Datum: the upright axis of a round figure's trunk; angles count from its front.
- The part holds five upright 6 mm rods in place on one flank, 820 mm above the floor. A soft outer skin is glued to those rods.
- The rods stand at 49, 60, 85, 120 and 130 degrees, with their inner sides 455 mm from the axis.
- Two level 8 mm rods from the frame support it from below. They end near the 455 mm circle, 164 mm in front of and behind the trunk's axis.
- The front of the trunk must stay open for a moving jaw.
- Its share of the skin weighs about 50 N.
- Damp air.
- Quantity: 40 a year.

All five rods touch one circle, so the part is a level arc of round S235 rod, rolled to 451 mm at its centre line. With 8 mm rod the outside comes to 455 mm and meets every upright for a weld. S235 rusts in damp air, so the hoop is painted once it is welded in.

The uprights cover 81 degrees. The arc spans 84, which leaves 16 mm beyond the front rod and 8 mm beyond the rear one for the welds. A full ring would cross the jaw's space.

The ends overhang the supports by about 155 to 170 mm. With 10 N from an end upright at 150 mm, bending is 1.5 N·m. An 8 mm rod has a modulus of 50 mm³, so that is 30 MPa. Rolling leaves a plain arc with no joints, and one shape serves both flanks.

The part in FreeCAD (millimetres):

```python
"""Cheek hoop, about the trunk's axis z, with its centre line at z = 0 and its middle toward the front, -y.
In place it is raised 820 mm and turned 89 degrees to either flank."""

import math
import FreeCAD as App
import Part
from FreeCAD import Vector

HOOP_D = 8
STRINGER_D = 6
PLAY = 0.04
TOP_Z = 2050
ROOM = [(380, 505), (1250, 412), (TOP_Z, 412)]  # height, radius of the room inside
Z = Vector(0, 0, 1)


def sin(degrees):
    return math.sin(math.radians(degrees))


def cos(degrees):
    return math.cos(math.radians(degrees))


def straight(table, t):
    """The value at t on straight lines through the table."""
    for (a, u), (b, v) in zip(table, table[1:]):
        if t < b:
            break
    return u + (v - u) * (t - a) / (b - a)


def round_trunk(angle, radius, z):
    return Vector(radius * sin(angle), -radius * cos(angle), z)


def hoop_radius(z):
    return straight(ROOM, z) - (STRINGER_D + HOOP_D - PLAY) / 2


span, z = 84, 820  # angle spanned; height
start = round_trunk(-span / 2, hoop_radius(z), 0)
circle = Part.Circle(start, Z.cross(start), HOOP_D / 2)
profile = Part.Face(Part.Wire(circle.toShape()))
arc = profile.revolve(Vector(0, 0, 0), Z, span)

result = arc
Part.show(result)
```
